This box joins the frame, rear drives and hitch of a 1:16 radio-controlled tractor. Datum: middle of its underside; x rearward, y right, z up; mm.

- Frame at x = -27: key 10 × 12 × 2 at the bottom; rearward-facing M3 threads at y ±13.5, z 9 and 32; cables through y ±9, z 28 to 42.5.
- Hitch block at x = 27: slot for the same key; M3 screws at y ±13.5, z 20.5 and 43.
- Drive tubes at y = ±27: axis z 40, spigot 41.3 × 3, M3 screws on a 39 square. Up to 2 N m each.
- Speed controller 36 × 28 × 14 enters from below on a pad 37.6 × 29.6 centred at x = 1, with M3 screws at y ±19.5. It needs air.
- A tray 43.6 wide enters over the front at z 59.
- Socket 16 × 15.5 × 8 at (-29, 30, 84), facing outward and 50° up, over a rod reaching z 77.
- Drawbar pull 15 N; dry use; 30 a year.

At 30 a year, a PETG print needs no mould and can hold all these seats in one piece. It is an open box, 54 mm square and 71 high, printed on its floor. Walls and floor are 5 mm, enough for M3 × 4 heat-set inserts.

The tube seats are 41.6 mm bores. A full circle would sag at the top, so each has a pointed roof, cut off 24 mm above its centre. The cable opening is gabled for the same reason.

The frame's screws go in from inside. Two pairs of 7 mm holes in the rear wall let the driver reach them. The front wall stops at z 59 over a width of 44 mm, where the tray enters.

The floor has a 38 × 30 mm opening for the controller, and each side wall has five slots, 3 mm wide, for its air. The socket's bed grows out of the right wall. Where it overhangs the front face it is cut at 45°, so it prints without support.

The part in build123d (millimetres):

```python
"""Rear housing."""

import math
from typing import NamedTuple
from build123d import *

BACK = (1, 0, 0)
DOWN = (0, 0, -1)
SIDES = (-1, 1)  # left, right
ON_BASE = (Align.CENTER, Align.CENTER, Align.MIN)
UNDER_TOP = (Align.CENTER, Align.CENTER, Align.MAX)
M3_CLEAR = 3.4
INSERT_D = 4
PLAY = 0.2  # beside a printed piece that moves or is pushed in
LEAD_IN = 0.4


class Wheel(NamedTuple):
    r: float  # over the lugs
    width: float
    track: float
    lug: float  # height of a lug at the crown
    lug_width: float
    sweep: float  # how far a lug's tip runs ahead of its shoulder
    crown: float  # drop from the crown to the shoulder
    opening: float  # radius of the open inner side
    flange: float  # radius of the rim
    motor_face: float  # from the tractor's middle


REAR = Wheel(r=76, width=56, track=172, lug=4, lug_width=4.6, sweep=11, crown=6.5, opening=60, flange=48, motor_face=54)
SHAFT_OFFSET = 7
BELLY = 29
HOUSING, HOUSING_H, HOUSING_WALL, HOUSING_FLOOR = 54, 71, 5, 5
TUB_H = 59
KEY_W, KEY_H, KEY_T = 10, 12, 2  # locating keys
JOINT_Y, SPINE_SCREW_Z, BLOCK_SCREW_Z, ACCESS_D = 13.5, (9, 32), (20.5, 43), 7
WAY_W, WAY_Z, WAY_GABLE = 18, (28, 37.5), 5  # cable way between housing and frame
VENT_W, VENT_Z, VENT_PITCH, VENTS = 3, (HOUSING_FLOOR, 13), 7, 5
TUBE_FLANGE_T = 6
TUBE_SCREWS = 39
TUBE_SEAT_D = 41.6
TUBE_SEAT_TOP = 24
REAR_MOTOR_Z = REAR.r - SHAFT_OFFSET - BELLY
SOCKET_LEAN, SOCKET_PAD, SOCKET_STOP, SOCKET_CHEEK = 40, 3, 2, 4  # bracket of the power socket
SOCKET_SPOT = (-29, 30, 84)
CONTROLLER_X = 1
CONTROLLER_BAY = (38, 30)
CONTROLLER_SCREW_Y = 19.5
PLATE_T = 3
BLOCK_PLATE = 6
XT60 = (22, 15.5, 8)
XT60_SOCKET_L = 16


def aim(at, z, x=None):
    """A place whose z axis points along z."""
    return Plane(origin=at, z_dir=z, x_dir=x).location


def both(half):
    return (-half, half)


def block(x, y, z, mode=Mode.ADD):
    """A block between limits."""
    with Locations(tuple(sum(span) / 2 for span in (x, y, z))):
        Box(*(abs(b - a) for a, b in (x, y, z)), mode=mode)


def drill(places, d, depth, mouth=0):
    """Holes that go in against each place's z axis; mouth is the diameter of a 90 degree countersink."""
    with Locations(*places):
        Cylinder(d / 2, depth, align=UNDER_TOP, mode=Mode.SUBTRACT)
        if mouth:
            Cone(d / 2, mouth / 2, (mouth - d) / 2, align=UNDER_TOP, mode=Mode.SUBTRACT)


def bore(places, d, depth):
    """Holes with a lead-in."""
    drill(places, d, depth, d + 2 * LEAD_IN)


def outline(plane, points):
    with BuildSketch(plane) as sketch:
        with BuildLine():
            Polyline(*points, close=True)
        make_face()
    return sketch.sketch


def gabled(plane, width, heights, gable):
    """An opening in an upright wall, whose roof prints without support."""
    half, (sill, eaves), top = width / 2, heights, heights[1] + gable
    return outline(plane, [(-half, sill), (half, sill), (half, eaves), (half - gable, top), (gable - half, top), (-half, eaves)])


def cable_way(x):
    return gabled(Plane.YZ.offset(x), WAY_W, WAY_Z, WAY_GABLE)


def on(place, spots):
    return [place * spot for spot in spots]


def sunk(spots, depth):
    """The same places, further in along their axes."""
    return [spot * Pos(0, 0, -depth) for spot in spots]


SOCKET_IN_HOUSING = Pos(SOCKET_SPOT) * Rot(90 - SOCKET_LEAN, 0, 0) * Rot(0, 0, 90)
FLANGE_SCREWS = [Pos(x, y, TUBE_FLANGE_T) for x in both(TUBE_SCREWS / 2) for y in both(TUBE_SCREWS / 2)]
TUBE_IN_HOUSING = [aim((0, s * HOUSING / 2, REAR_MOTOR_Z), (0, s, 0), (-s, 0, 0)) for s in SIDES]
SPINE_SCREWS = [aim((HOUSING_WALL, y, z), BACK) for z in SPINE_SCREW_Z for y in both(JOINT_Y)]
BLOCK_SCREWS = [aim((BLOCK_PLATE, y, z), BACK) for z in BLOCK_SCREW_Z for y in both(JOINT_Y)]
CONTROLLER_SCREWS = [aim((CONTROLLER_X, y, -PLATE_T), DOWN) for y in both(CONTROLLER_SCREW_Y)]

half, inner = HOUSING / 2, HOUSING / 2 - HOUSING_WALL
with BuildPart() as housing:
    Box(HOUSING, HOUSING, HOUSING_H, align=ON_BASE)
    block(both(inner), both(inner), (HOUSING_FLOOR, HOUSING_H), Mode.SUBTRACT)
    block((-half, -inner), both(inner), (TUB_H, HOUSING_H), Mode.SUBTRACT)
    # Seats of the axle tubes, with a roof that prints without support
    corner = TUBE_SEAT_D / 2 * math.sqrt(0.5)
    roof = 2 * corner - TUBE_SEAT_TOP
    with BuildSketch(Plane.XZ):
        with Locations((0, REAR_MOTOR_Z)):
            Circle(TUBE_SEAT_D / 2)
            Polygon((-corner, corner), (corner, corner), (roof, TUBE_SEAT_TOP), (-roof, TUBE_SEAT_TOP), align=None)
    extrude(amount=half, both=True, mode=Mode.SUBTRACT)
    for tube in TUBE_IN_HOUSING:
        bore(on(tube, sunk(FLANGE_SCREWS, TUBE_FLANGE_T)), INSERT_D, HOUSING_WALL)
    # Front face: key slot, cable way, screws. Rear face: key, inserts, holes for the driver
    block((-half, -half + KEY_T + PLAY), both(KEY_W / 2 + PLAY / 2), (0, KEY_H + PLAY), Mode.SUBTRACT)
    extrude(cable_way(-half), HOUSING_WALL, dir=BACK, mode=Mode.SUBTRACT)
    drill(on(Pos(-half, 0, 0), SPINE_SCREWS), M3_CLEAR, HOUSING_WALL)
    block((half, half + KEY_T), both(KEY_W / 2), (0, KEY_H))
    chamfer(housing.edges().filter_by(Axis.Z).group_by(Axis.X)[-1], LEAD_IN)
    bore(on(Pos(half, 0, 0), sunk(BLOCK_SCREWS, BLOCK_PLATE)), INSERT_D, HOUSING_WALL)
    drill(on(Pos(inner, 0, 0), SPINE_SCREWS), ACCESS_D, HOUSING_WALL)
    # The speed controller comes in through the floor, and has vents beside it
    with Locations((CONTROLLER_X, 0, 0)):
        Box(*CONTROLLER_BAY, HOUSING_FLOOR, align=ON_BASE, mode=Mode.SUBTRACT)
    chamfer(housing.faces().sort_by(Axis.Z)[0].inner_wires()[0].edges(), LEAD_IN)
    bore(sunk(CONTROLLER_SCREWS, PLATE_T), INSERT_D, HOUSING_FLOOR)
    with Locations((0, 0, sum(VENT_Z) / 2)):
        with GridLocations(VENT_PITCH, 0, VENTS, 1):
            Box(VENT_W, HOUSING, VENT_Z[1] - VENT_Z[0], mode=Mode.SUBTRACT)
    # A leaning bracket on the right wall holds the power socket above the push rod
    bed, lip = XT60[2] / 2, XT60_SOCKET_L / 2

    def side(x, *corners):
        spots = [(SOCKET_IN_HOUSING * Pos(along, 0, up)).position for along, up in (*corners, (lip, -bed - SOCKET_PAD), (-SOCKET_STOP, -bed - SOCKET_PAD))]
        return outline(Plane.YZ.offset(x), [*((v.Y, v.Z) for v in spots), (half, HOUSING_H), (inner, HOUSING_H)])

    with BuildPart():
        extrude(side(SOCKET_SPOT[0], (-SOCKET_STOP, SOCKET_STOP - bed), (0, SOCKET_STOP - bed), (0, -bed), (lip, -bed)), XT60[1] / 2, both=True)
        extrude(side(SOCKET_SPOT[0] + XT60[1] / 2, (0, bed), (lip, bed)), SOCKET_CHEEK, dir=BACK)
        extrude(outline(Plane.XZ, [(-half, HOUSING_H), (-half - HOUSING, HOUSING_H), (-half - HOUSING, HOUSING_H + HOUSING)]), HOUSING, both=True, mode=Mode.SUBTRACT)

result = housing.part
```
